Central structure of a 50 g indoor quadcopter; 100,000 a year. Datum: craft centre, underside of this part; +y is front, sizes in mm.

- Four aluminium tubes, 3 square, arrive on the 45° lines, axes 3.6 up, inner ends 9.0 from centre. Each carries 0.25 N upward at 60.8.
- A 2.8 x 1.3 motor plug must pass in ahead of each tube.
- Below: a battery holder with 1.6 holes at (±13.4, ±6.5). Its 1.3 pegs rise into the tubes 16.0 from centre.
- A cell, 20 x 32 x 8.5, slides in from the rear and is pressed up against the underside by a foam pad in the battery holder; it mustn't slide back out.
- Above: a 26 x 32 board, underside 8.6 up, on 6 mm foam cubes at (±8.4, 0) and (0, ±8.4). It has 2.2 holes at (-3.5, ±12.6) and may move 0.5.
- Two 1.2 power leads reach it from the front at x = 1.4 and 4.0; pulls mustn't.
- Canopy: its rim is an ellipse of 40 x 48, 1.8 up. Its 3.0 bosses at (±15.8, 0) end 1.5 up and take 1.4 screws from below.

Tubes, board, canopy and battery all meet here, so one ABS injection moulding carries every seat. The plate is 1.8 mm thick.

Full thrust gives 0.25 N x 42 mm = 10.5 N·mm at each holder's mouth. The seat is 9.8 mm deep, so its ends carry only 1.1 and 1.3 N. Four ribs, 1.8 mm thick and 4.8 mm high, join the holders. Crush ribs in each seat stand 0.04 mm into the tube and take up its tolerance. The seat's end wall is open in its lower half, which lets the motor plug through; the upper half stops the tube.

The battery holder's screw bosses end 0.5 mm under the board and double as its stops. Two 1.2 mm pins key the board. At the front, a nose with two 1.1 mm keyholes pinches the 1.2 mm power leads, behind 0.9 mm throats. Under the plate, a sloped 0.6 mm lip stands behind the cell and lets it pass when pushed.

The part in FreeCAD (millimetres):

```python
"""Centre frame."""

import math
import FreeCAD as App
import Part
from FreeCAD import Vector

ROTOR_SPACING = 86
ROTOR_R = ROTOR_SPACING / math.sqrt(2)
DRAFT, LEAST_DRAFT = 1, 0.6
LEAD_IN, ROOT_R = 0.3, 0.4
PRESS = 0.08  # by which the narrow flats or ribs of a moulded seat are tighter than the metal in it
ARM = 3
ARM_Z = 30
ARM_LENGTH = 46
LOCK_D = 1.5
PEG_AT = 7
SEAT_PLAY, SEAT_CORNER, CRUSH_R, CRUSH_Y = 0.06, 0.25, 0.3, 0.95  # the seats' walls stand clear of the arm, and four crush ribs grip it
ARM_STOP = 5.8
LEAD_EYE = 1.6
SCREW_D = 1.4
PILOT_D = 1.1
CLEAR_D = 1.6
BOSS_D = 3.2
RIM_Z = 28.2
CANOPY_BOSS_X = 15.8
CANOPY_BOSS_SINK = 0.3
PLATE_T, PLATE_W, PLATE_L, PLATE_FRONT, PLATE_REAR = 1.8, 37.2, 45.2, 17, -20
FRAME_Z = RIM_Z - PLATE_T
ARM_START = ROTOR_R - ARM_STOP - ARM_LENGTH
HOLDER_W, HOLDER_ROOF, HOLDER_END, HOLDER_BACK, HOLDER_CORNER = 7, 1.8, 18.8, 1.2, 1.2
CRADLE_SCREW_X, CRADLE_SCREW_Y = 13.4, 6.5
FRAME_RIB_AT, FRAME_RIB_T, FRAME_RIB_H = 12.6, 1.8, 4.8
PEG_R = ARM_START + PEG_AT
GRIP_Y, GRIP_D, GRIP_THROAT, GRIP_WALL = 19.2, 1.1, 0.9, 1.4  # the two keyholes that anchor the power leads
CELL_L = 32
CELL_EDGE = 1.5
LIP_W, LIP_L, LIP_H = 12, 3, 0.6  # a detent under the frame, behind the cell
BOARD_Z = 35
PAD, PAD_T, PAD_CORNER, PAD_AT = 6, 6, 1, 8.4  # soft polyurethane, 0.06 MPa: the board's 3.5 g ring at 100 Hz and get a fifth of the rotors' 240 Hz
PAD_SEAT_H = BOARD_Z - PAD_T - RIM_Z
BOARD_FLOAT, PIN_D, PIN_X, PIN_TOP = 0.5, 1.2, -3.5, 37.5  # the gap to the four stops under the board and to the two pins that key it
POWER_PADS = [(1.4, 12), (4, 12)]
Z = Vector(0, 0, 1)


def rounded_rectangle(length, width, radius, centre):
    """A wire parallel to XY."""
    x, y = length / 2 - radius, width / 2 - radius
    arcs = [
        Part.makeCircle(radius, centre + Vector(cx, cy, 0), Z, 90 * i, 90 * i + 90)
        for i, (cx, cy) in enumerate([(x, y), (-x, y), (-x, -y), (x, -y)])
    ]
    edges = []
    for arc, following in zip(arcs, arcs[1:] + arcs[:1]):
        edges += [arc, Part.makeLine(arc.valueAt(arc.LastParameter), following.valueAt(following.FirstParameter))]
    return Part.Wire(edges)


def drafted_block(length, width, radius, height, centre):
    """A block with rounded corners that narrows upwards by DRAFT."""
    inset = height * math.tan(math.radians(DRAFT))
    bottom = rounded_rectangle(length, width, radius, centre)
    top = rounded_rectangle(length - 2 * inset, width - 2 * inset, radius - inset, centre + Z * height)
    return Part.makeLoft([bottom, top], True, True)


def four_around(shape, start=0):
    """Four copies about the z axis, the first of them turned by start."""
    return [shape.rotated(Vector(), Z, start + 90 * i) for i in range(4)]


def seat_profile(z):
    """The seat's section with its four crush ribs, as a wire parallel to XY."""
    crest = (ARM - PRESS) / 2 + CRUSH_R
    side, top = ARM / 2 + SEAT_PLAY, ARM / 2
    half_rib = math.sqrt(CRUSH_R ** 2 - (crest - side) ** 2)
    bulge = SEAT_CORNER * (1 - math.sqrt(0.5))
    # start, middle and end of each arc, from the bottom up
    right = [
        [(CRUSH_Y - half_rib, -side), (CRUSH_Y, CRUSH_R - crest), (CRUSH_Y + half_rib, -side)],
        [(side - SEAT_CORNER, -side), (side - bulge, bulge - side), (side, SEAT_CORNER - side)],
        [(side, -half_rib), (crest - CRUSH_R, 0), (side, half_rib)],
        [(side, top - SEAT_CORNER), (side - bulge, top - bulge), (side - SEAT_CORNER, top)],
    ]
    left = [[(-x, y) for x, y in reversed(arc)] for arc in reversed(right)]
    arcs = [[Vector(x, y, z) for x, y in arc] for arc in right + left]
    edges = []
    for arc, following in zip(arcs, arcs[1:] + arcs[:1]):
        edges += [Part.Arc(*arc).toShape(), Part.makeLine(arc[2], following[0])]
    return Part.Wire(edges)


def arm_seat(mouth, floor, eye_length, plug_way=False):
    """The seat of a 3 mm square arm along x at z = 0, from its chamfered mouth to its floor. A crush rib in each side centres the arm, and two under it lift it against the roof.
    The eye in the floor is narrower than the arm's bore, and keeps the leads off its edge; with plug_way its lower half is as wide as the seat, and the motor's plug slides through.
    Gives the solids to cut away, which run out of the holder at both ends."""
    # drawn upright, with the arm along z, and laid along x at the end
    back, front = floor - eye_length - 1, mouth + 1
    bore = Part.Face(seat_profile(back)).extrude(Z * (front - back))
    end_wall = Part.makeBox(
        2 * ARM, 2 * ARM, floor - back + 1, Vector(-ARM, 0 if plug_way else -ARM, back - 1)
    )
    bore = bore.cut(end_wall)
    eye = Part.Face(rounded_rectangle(LEAD_EYE, LEAD_EYE, ROOT_R, Vector(0, 0, back))).extrude(Z * (floor + 1 - back))
    # the slopes of the mouth go on outwards by LEAD_IN
    lead_in = Part.makeLoft([
        rounded_rectangle(side, side, SEAT_CORNER, Vector(0, 0, at))
        for at, side in ((mouth - 1.5 * LEAD_IN, ARM - LEAD_IN), (mouth + LEAD_IN, ARM + 4 * LEAD_IN))
    ], True, True)
    return [room.rotated(Vector(), Vector(1, 1, 1), 120) for room in (bore, eye, lead_in)]


CRADLE_SCREWS = [(sx * CRADLE_SCREW_X, sy * CRADLE_SCREW_Y) for sx in (1, -1) for sy in (1, -1)]
BOARD_PINS = [(PIN_X, FRAME_RIB_AT), (PIN_X, -FRAME_RIB_AT)]


def make_frame():
    """The underside lies on z = 0."""
    arm_z, slope, stop_h = ARM_Z - FRAME_Z, math.tan(math.radians(DRAFT)), BOARD_Z - BOARD_FLOAT - RIM_Z
    (grip_left, _), (grip_right, _) = POWER_PADS

    holder = drafted_block(
        HOLDER_END - ARM_START + HOLDER_BACK, HOLDER_W, HOLDER_CORNER,
        arm_z + ARM / 2 + HOLDER_ROOF - PLATE_T,
        Vector((ARM_START - HOLDER_BACK + HOLDER_END) / 2, 0, PLATE_T),
    )
    for room in arm_seat(HOLDER_END, ARM_START, HOLDER_BACK, plug_way=True):
        holder = holder.cut(room.translated(Vector(0, 0, arm_z)))

    plate = Part.makeBox(PLATE_L, PLATE_FRONT - PLATE_REAR, PLATE_T, Vector(-PLATE_L / 2, PLATE_REAR, 0))
    # a nose with two keyholes, which pinch the power leads and keep a pull off the board
    nose = Part.Face(rounded_rectangle(
        grip_right - grip_left + GRIP_D + 2 * GRIP_WALL, 2 * (GRIP_Y + GRIP_WALL - PLATE_FRONT), 2 * ROOT_R,
        Vector((grip_left + grip_right) / 2, PLATE_FRONT, 0),
    )).extrude(Z * PLATE_T)
    keyholes = []
    for x in (grip_left, grip_right):
        keyholes.append(Part.makeCylinder(GRIP_D / 2, PLATE_T, Vector(x, GRIP_Y, 0)))
        keyholes.append(Part.makeBox(GRIP_THROAT, 2 * GRIP_WALL, PLATE_T, Vector(x - GRIP_THROAT / 2, GRIP_Y, 0)))
    ellipse = Part.Ellipse(Vector(0, PLATE_L / 2, 0), Vector(PLATE_W / 2, 0, 0), Vector(0, 0, 0))
    outline = Part.Face(Part.Wire([ellipse.toShape()])).extrude(Z * PLATE_T)
    plate = plate.fuse(nose).cut(keyholes).common(outline).removeSplitter()

    # four ribs carry the arms' bending from holder to holder
    x, y = FRAME_RIB_T / 2, (2 * FRAME_RIB_AT - HOLDER_W - 0.2) / 2
    inset = FRAME_RIB_H * math.tan(math.radians(LEAST_DRAFT))
    rib = Part.makeWedge(-x, 0, -y, -y + inset, -x + inset, x, FRAME_RIB_H, y, y - inset, x - inset)
    rib = rib.rotated(Vector(), Vector(1, 0, 0), 90).translated(Vector(FRAME_RIB_AT, 0, PLATE_T))
    added = four_around(rib) + four_around(holder, 45)
    removed = []

    # the bosses of the cradle's screws end just under the board, and stop it when a plug is pressed in
    for x, y in CRADLE_SCREWS:
        boss = Part.makeCone(BOSS_D / 2 + stop_h * slope, BOSS_D / 2, stop_h, Vector(x, y, PLATE_T))
        # the cone's seam faces outwards, away from the rib
        added.append(boss.rotated(Vector(x, y, 0), Z, 0 if x > 0 else 180))
        removed.append(Part.makeCylinder(PILOT_D / 2, stop_h + PLATE_T, Vector(x, y, 0)))
    for x, y in BOARD_PINS:
        added.append(Part.makeCone(
            PIN_D / 2 + 0.1, PIN_D / 2 - 0.1, PIN_TOP - RIM_Z - FRAME_RIB_H, Vector(x, y, PLATE_T + FRAME_RIB_H)
        ))

    # the foam lifts the cell in front of this lip, and gives when a hand pushes or draws it over the slopes
    lip_y = CELL_EDGE / 2 - CELL_L / 2
    lip = Part.makePolygon([
        Vector(-LIP_W / 2, lip_y + y, z)
        for y, z in ((-LIP_L, 0), (-2 * LIP_H, -LIP_H), (-0.8 * LIP_H, -LIP_H), (0, 0), (-LIP_L, 0))
    ])
    added.append(Part.Face(lip).extrude(Vector(LIP_W, 0, 0)))

    # the seats of the board's pads
    pad_seat = drafted_block(
        PAD + PAD_CORNER, PAD, PAD_CORNER, PAD_SEAT_H, Vector(PAD_AT + PAD_CORNER / 2, 0, PLATE_T)
    )
    added += four_around(pad_seat)

    removed += four_around(Part.makeCylinder(LOCK_D / 2, arm_z, Vector(PEG_R, 0, 0)), 45)
    for x, y in CRADLE_SCREWS:
        removed.append(Part.makeCone(SCREW_D / 2, PILOT_D / 2, LEAD_IN, Vector(x, y, 0)))
    for x in (CANOPY_BOSS_X, -CANOPY_BOSS_X):
        removed.append(Part.makeCylinder(CLEAR_D / 2, PLATE_T, Vector(x, 0, 0)))
        removed.append(Part.makeCylinder(BOSS_D / 2, CANOPY_BOSS_SINK, Vector(x, 0, PLATE_T - CANOPY_BOSS_SINK)))

    return plate.multiFuse(added).removeSplitter().cut(removed).removeSplitter()


result = make_frame()
Part.show(result)
```
